A roller bearing has to be held 21 mm off the face of an iron column, on a fixed pin of Ø39.98 that passes through both. Two screws clamp the stack with about 90 kN in all. On one side the piece meets the bearing's inner ring, which ends at Ø49, with the turning seal and outer ring beyond; on the other it meets a milled face whose Ø40 bore has a 0.8 mm chamfer. Spray and flour dust reach this place, and 800 robots a year need one each.

This ring works as a short column under the clamping force, so its contact faces decide the material. I make it Ø48 outside, just inside the inner ring's edge, so that it cannot rub on the seal. The bore is Ø40.2, which slips over the pin and leaves the centring to the pin itself.

With 0.4 mm broken edges and the column's chamfer, the ring of contact runs from Ø41.6 to Ø47.2, which is 390 mm². Then 90,000 / 390 = 230 MPa. Mild steel would be at its yield point and the clamping would creep away; C45 has strength to spare.

It is turned from tube, which wastes little, and both ends are faced to the 21 mm length. Blackening is enough protection for a clamped piece.

CAD program (CadQuery, mm):

```python
"""Pivot spacer."""

import cadquery as cq

BALANCER_Y = -200
PIVOT_PIN_D = 40
PIVOT_BOSS_Y = -160


def make_ring(bore, outer, width, edge=0.4):
    """A plain ring with broken edges."""
    return (
        cq.Workplane("XY")
        .circle(outer / 2)
        .circle(bore / 2)
        .extrude(width)
        .faces("<Z or >Z")
        .edges()
        .chamfer(edge)
    )


PIVOT_BEARING = (PIVOT_PIN_D, 68, 38)
PIVOT_SPACER = (PIVOT_PIN_D + 0.2, 48, PIVOT_BOSS_Y - BALANCER_Y - PIVOT_BEARING[2] / 2)

result = make_ring(*PIVOT_SPACER)
```
